Two 5 mm cables climb from a plug under the parcel locker to the electronics behind its rear screen. On the way they cross a compartment where people push parcels about, so they need a guard that also holds the plug.

Heights are from the underside of the locker's aluminium floor, which is 1.5 mm thick. The plug comes from below. It has an M20 × 1.5 thread 12 mm long, and its flange seats 6 mm below the datum. An aluminium shelf lies from 368.5 to 370, and the electronics' cover begins at 402, with a 20 mm cable hole on the same axis. The rubber grommet in that hole stands 2 mm down from the cover and leaves 15 mm for the cables. The locker's rear wall is 17 mm behind that axis.

A shoved parcel may push with 300 N halfway between floor and shelf. No cable may chafe. 20 a year.

A round tube does both jobs: it guards the cables and, tapped at its foot, takes the plug. It is 6061-T6, 24 mm outside with a 3 mm wall. That leaves 2 mm of metal outside the M20 thread, a bore of 18 mm for the two cables, and 5 mm to the rear wall.

It is sawn to 405 mm, which puts the foot at the plug's seat and the top 3 mm short of the cover, 1 mm below its grommet. Floor and shelf are aluminium too, so it can be welded to both.

The tube then spans 367 mm. A push of 300 N in the middle gives at most 300 × 367 / 4 = 27.5 N m, and 27,500 / 928 = 30 MPa, low even for metal softened by welding.

The thread is cut from the sawn end, with the bore opened a little deeper than the plug's 12 mm. The floor's weld lies over this thread, 6 mm above the foot, and its heat will warp it, so the tap is run through again after welding.

The inner edge at the top is rounded by 1 mm before the tube is welded in. Left square from the saw, it could chafe the cables that pass over it.

The part in build123d (millimetres):

```python
"""Riser. Leads the locker's cables from the plug under its floor up into the screen's cover.

The origin is the middle of the tube, with the foot at -z; the underside of the locker's floor lies at z = -196.5.
DECK_Z (that underside) and SCREEN_COVER[1] (the cover's lower end) are heights above the ground.
"""

from build123d import *

DECK_Z = 560
SCREEN_COVER = (160, 962, 1262)
RISER_D = 24
RISER_WALL = 3
RISER_LOW = DECK_Z - 6
RISER_THREAD = 12


def boss(d, z0, z1, at=((0, 0),), mode=Mode.ADD):
    with Locations(*[(x, y, (z0 + z1) / 2) for x, y in at]):
        Cylinder(d / 2, abs(z1 - z0), mode=mode)


def bore(d, z0, z1, at=((0, 0),)):
    boss(d, z0, z1, at, Mode.SUBTRACT)


RISER_L = SCREEN_COVER[1] - 3 - RISER_LOW

with BuildPart() as riser:
    boss(RISER_D, -RISER_L / 2, RISER_L / 2)
    bore(RISER_D - 2 * RISER_WALL, -RISER_L / 2, RISER_L / 2)
    bore(20, -RISER_L / 2, RISER_THREAD + 3 - RISER_L / 2)
    fillet(riser.edges().group_by(Axis.Z)[-1].sort_by(SortBy.RADIUS)[0], 1)  # the cables pass over this edge

result = riser.part
```
